We need the upper housing of a bench plate shaker, 1,000 a year. Datum: bench z = 0, shaking axis x = y = 0.

- Inside, a steel plate with its top at z 40 hangs on M4 screws at (±84, ±42).
- Four 10 mm posts at (±68.5, ±50) and a 7 x 19 mm plug at (-42, 0) rise through the housing on a 1 mm radius. They carry a 160 x 120 mm tray, underside z 68.5 in the middle and at least 73 round the posts.
- The lid, 187 x 155 mm, centre y 2, rests at z 89. Its hinges take M3 screws at x ±50.5 and ±69.5, y 71.5, on a face at z 81.5. Fully open, it presses with 410 N at y 100. The lid's cable passes down through the hinge face at (33, 73.5), in a grommet that takes a 16 x 7.5 mm hole.
- A 191 x 67 mm control panel slopes at 37 degrees in front, with its board behind.
- Rear: switch cut-out 19.8 x 13 mm at x -16, socket 8.5 mm at x 14, both z 48.

A separate cover closes the underside, and its two scoops close off the hand openings in the sides. Keep 50 ml spills off the electrics. It's wiped with ethanol and lifted at the sides.

Well, sill, panel seat and bosses belong in one piece, so I mould it in PC-ABS with 3 mm walls. The outside has 4 degrees of draft, the rear bay 1.5.

The well's floor falls 1.5 degrees to two spouts with bores of 8 to 9.2 mm, which lead a spill down past the electrics. Collars round the posts end at z 69 and the plug's kerb at 67.5, just under the tray. The collars' 15 mm bores leave 1.5 mm round each moving post.

Cored bosses under the well's floor, stiffened by ribs, take inserts for the M4 screws. Two ribs in the well carry the shut lid. A bay bulges from the rear wall: it gives switch and socket a flat face, and its top edge stops the open lid.

The opening behind the panel runs along the mould's pull, so only the two rear holes need a slide. Arched cut-outs in both sides let the hands in.

The model, in CadQuery:

```python
"""Body."""

from math import cos, radians, sin, tan
import cadquery as cq

RIM_Z, WALL, DRAFT, ROOT_R = 6, 3, 4, 0.7
BODY_W, BODY_FRONT, BODY_REAR = 246, -155.5, 91
NOSE_R, FRONT_R, REAR_R, EDGE_R = 300, 42, 28, 10
SLOPE, KNEE, TAIL = 37, (-94, 72), (100, 76)
ARCH_Y, ARCH_TOP, ARCH_R = -14, 47.5, 88
WELL_W, WELL_FRONT, WELL_REAR, WELL_R, WELL_DRAFT, WELL_EDGE_R = 190, -74, 63, 16, 2, 4
WELL_Z, WELL_FALL, WELL_FOOT_R, SILL_Z = 63, 1.5, 2, 81.5  # the floor falls toward the spouts
SPOUTS, SPOUT_D, SPOUT_BORE = [(-52, -67), (52, -67)], 12, 9.2  # they lead spills down through the cover onto the bench
COLLAR_D, COLLAR_BORE, COLLAR_Z = 19, 15, 69  # keeps spills out of the post holes
PLUG_WAY, PLUG_WAY_Z = (14, 26), 67.5  # its kerb ends 1 mm under the tray
LID_CABLE, GROMMET_HOLE = (33, 73.5), (16, 7.5)  # passes a JST XH 4 housing
LID_REST_Y = 25  # two ribs in the well carry the shut lid
BODY_BOSSES = [(x, y) for y in (-42, 42) for x in (-84, 84)]
BAY, BAY_REAR, BAY_R, BAY_DRAFT = (90, 36), 106, 10, 1.5  # holds switch and socket, and stops the lid 22 mm behind its pins
SWITCH_X, JACK_X, INLET_Z, SWITCH_HOLE = -16, 14, 48, (19.8, 13)  # the switch's cut-out for a 3 mm wall
KEYPAD = (191, -67, 0, 215, 27, 13)
RECESS = 1.3
RECESS_BEVEL = 40
PANEL_T = 1.5
LID_AT = (0, 2, 89)
LID_W = 187
HINGE_X = 60
LEAF_PITCH = 19
SILL_SCREW_Y = 71.5
SOCKET_X = -42
POSTS = [(x, y) for y in (-50, 50) for x in (-68.5, 68.5)]
CHASSIS_Z = 28
CHASSIS_T = 12
PLATFORM_Z = 52
PLATFORM_T = 4
LEAF_XS = [x + u for x in (-HINGE_X, HINGE_X) for u in (-LEAF_PITCH / 2, LEAF_PITCH / 2)]
HINGE_SCREWS = [(x, SILL_SCREW_Y) for x in LEAF_XS]
CHASSIS_TOP, PLATFORM_TOP = CHASSIS_Z + CHASSIS_T, PLATFORM_Z + PLATFORM_T
WELL_FLOOR = cq.Plane((0, 0, WELL_Z), (1, 0, 0), (0, -sin(radians(WELL_FALL)), cos(radians(WELL_FALL))))
PANEL = cq.Plane((0, *KNEE), (1, 0, 0), (0, -sin(radians(SLOPE)), cos(radians(SLOPE))))
REAR_Y = BAY_REAR - (INLET_Z - RIM_Z) * tan(radians(BAY_DRAFT))


def slab(size, r, z0, z1, taper=0, at=(0, 0), grow=0):
    """A round-cornered block that narrows from z0 to z1."""
    outline = cq.Sketch().rect(size[0] + 2 * grow, size[1] + 2 * grow).vertices().fillet(r + grow)
    return cq.Workplane("XY", origin=(*at, z0)).placeSketch(outline).extrude(z1 - z0, taper=taper)


def pegs(places, d, z0, z1, taper=0):
    """Bosses or holes that narrow from z0 to z1."""
    end_r = d / 2 - abs(z1 - z0) * tan(radians(taper))
    peg = (
        cq.Workplane("XZ")
        .polyline([(0, z0), (d / 2, z0), (end_r, z1), (0, z1)])
        .close()
        .revolve(360, (0, 0, 0), (0, 1, 0))
        .val()
    )
    return cq.Workplane("XY").pushPoints(places).eachpoint(lambda loc: peg.moved(loc))


def floor_at(part, z, plane=cq.Plane.XY()):
    """The largest flat face at that height above the plane."""
    return (
        part.faces(cq.selectors.ParallelDirSelector(plane.zDir))
        .filter(lambda f: abs(plane.toLocalCoords(f.Center()).z - z) < 0.01)
        .sort(lambda f: f.Area())[-1]
    )


def shared_edges(part, *skins):
    """The edges of a part that lie on all the given shells."""

    def on_all(edge):
        middle = cq.Vertex.makeVertex(*edge.positionAt(0.5).toTuple())
        return all(skin.distance(middle) < 0.01 for skin in skins)

    return part.edges().filter(on_all)


def bowed(width, front, back, nose_r, front_r, back_r, inset=0):
    """An outline with straight sides and back and a bowed front."""
    return (
        cq.Sketch()
        .push([(0, front + nose_r)])
        .circle(nose_r - inset)
        .reset()
        .push([(0, front - inset)])
        .rect(width - 2 * inset, 2 * (back - front), mode="i")
        .reset()
        .vertices("<Y")
        .fillet(front_r - inset)
        .reset()
        .vertices(">Y")
        .fillet(back_r - inset)
        .reset()
    )


def body_prism(inset, height):
    outline = bowed(BODY_W, BODY_FRONT, BODY_REAR, NOSE_R, FRONT_R, REAR_R, inset)
    return cq.Workplane("XY", origin=(0, 0, RIM_Z)).placeSketch(outline).extrude(height, taper=DRAFT)


def well(grow):
    """The hollow for tray and lid; it runs out at the rear over the hinge sill."""
    length, low = 220, WELL_Z - 2 * WALL
    above_floor = cq.Workplane(WELL_FLOOR).workplane(offset=-grow).rect(2 * BODY_W, 2 * BODY_W).extrude(100)
    sill = slab((BODY_W, length), 5, low, SILL_Z - grow, WELL_DRAFT, (0, WELL_REAR + length / 2), -grow)
    p = (
        slab((WELL_W, length), WELL_R, low, 120, -WELL_DRAFT, (0, WELL_FRONT + length / 2), grow)
        .intersect(above_floor)
        .cut(sill)
    )
    p = floor_at(p, SILL_Z - grow).edges("<Y").fillet(WELL_EDGE_R - grow)
    return (
        floor_at(p, -grow, WELL_FLOOR)
        .edges()
        .add(floor_at(p, SILL_Z - grow).edges("|Y"))
        .fillet(WELL_FOOT_R + grow)
    )


def bay(inset, top):
    return slab(BAY, BAY_R, RIM_Z, top, BAY_DRAFT, (0, BAY_REAR - BAY[1] / 2), -inset)


def body_form(inset):
    """The solid that lies inset below the body's skin."""
    foot, knee = [PANEL.toWorldCoords((0, v, RECESS)).toTuple()[1:] for v in (-100, 3)]
    profile = (
        cq.Workplane("YZ", origin=(-BODY_W, 0, 0))
        .moveTo(*foot)
        .lineTo(*knee)
        .tangentArcPoint(TAIL, relative=False)
        .lineTo(TAIL[0], -10)
        .lineTo(foot[0], -10)
        .close()
    )
    if inset:
        profile = profile.offset2D(-inset)
    skin = body_prism(inset, 120).intersect(profile.extrude(2 * BODY_W))
    # the rim of ramp and crown, without the line where they meet
    skin = (
        skin.faces()
        .filter(lambda f: f.normalAt().z > 0.5)
        .edges("(not |X) or >Y")
        .fillet(EDGE_R - inset)
    )

    hollow = well(inset)
    p = skin.cut(hollow)
    p = shared_edges(p, skin.shells().val(), hollow.shells().val()).fillet(WELL_EDGE_R - inset)

    stop = bay(inset, SILL_Z - inset).faces(">Z").edges().fillet(WELL_EDGE_R - inset)

    sections = [
        bowed(
            *KEYPAD, depth * tan(radians(RECESS_BEVEL)) - 0.3 - inset / cos(radians(RECESS_BEVEL))
        ).moved(cq.Location((0, 0, -depth)))
        for depth in (PANEL_T + inset, -2 * RECESS)
    ]
    recess = cq.Workplane(PANEL).placeSketch(*sections).loft(ruled=True)
    return p.union(stop).cut(recess)


def arch():
    return (
        cq.Workplane("YZ", origin=(-BODY_W, ARCH_Y, ARCH_TOP - ARCH_R))
        .circle(ARCH_R)
        .extrude(2 * BODY_W)
    )


def rear_holes():
    """For the rocker switch and the supply socket."""
    return (
        cq.Workplane("XZ", origin=(0, REAR_Y - WALL - 2, 0))
        .pushPoints([(SWITCH_X, INLET_Z)])
        .rect(*SWITCH_HOLE)
        .pushPoints([(JACK_X, INLET_Z)])
        .circle(4.25)
        .extrude(-60)
    )


def in_floor(y):
    """The height of the middle of the well's floor."""
    return WELL_Z - WALL / 2 + y * tan(radians(WELL_FALL))


p = body_form(0).cut(body_form(WALL)).cut(arch())
for at in POSTS:
    p = p.union(pegs([at], COLLAR_D, in_floor(at[1]), COLLAR_Z, 2))
p = p.union(slab(PLUG_WAY, 3, in_floor(0), PLUG_WAY_Z, 2, (SOCKET_X, 0), grow=2.5))
for side in (-1, 1):
    p = p.union(slab((8, 3), 0.8, LID_AT[2], in_floor(LID_REST_Y), -0.7, (side * LID_W / 2, LID_REST_Y)))
for at in BODY_BOSSES:
    p = p.union(pegs([at], 9, CHASSIS_TOP, in_floor(at[1]), -0.7))
    p = p.union(slab((2, 22), 0.6, in_floor(at[1]), CHASSIS_TOP + 4, 0.7, at))
roots = [
    e
    for z in (-WALL, 0)
    for wire in floor_at(p, z, WELL_FLOOR).val().innerWires()
    for e in wire.Edges()
]
p = p.newObject(roots).fillet(ROOT_R)

p = p.union(pegs(SPOUTS, SPOUT_D, RIM_Z, in_floor(SPOUTS[0][1]), -0.6))
p = p.cut(pegs(SPOUTS, SPOUT_BORE, RIM_Z, WELL_Z, 0.6))
p = p.cut(pegs(BODY_BOSSES, 5, CHASSIS_TOP, CHASSIS_TOP + 9))
for at in BODY_BOSSES:
    p = p.cut(pegs([at], 4.8, CHASSIS_TOP + 9, in_floor(at[1]) - WALL / 2, 0.7))
p = p.cut(pegs(POSTS, COLLAR_BORE, PLATFORM_TOP + 1, COLLAR_Z, -0.6))
p = p.cut(slab(PLUG_WAY, 3, PLATFORM_TOP + 1, PLUG_WAY_Z, -1, (SOCKET_X, 0)))
p = p.cut(cq.Workplane("XY", origin=(*LID_CABLE, SILL_Z)).slot2D(*GROMMET_HOLE).extrude(-WALL))
p = p.cut(pegs(HINGE_SCREWS, 3.4, SILL_Z - WALL - 1, SILL_Z, -1))
p = p.cut(rear_holes())

# opening behind the panel, along the mould's pull
opening = [
    bowed(*KEYPAD, inset).moved(cq.Location((0, -depth * tan(radians(SLOPE)), -depth)))
    for inset, depth in ((5, 0), (5.4, 6))
]
p = p.cut(cq.Workplane(PANEL).placeSketch(*opening).loft(ruled=True))

result = p
```
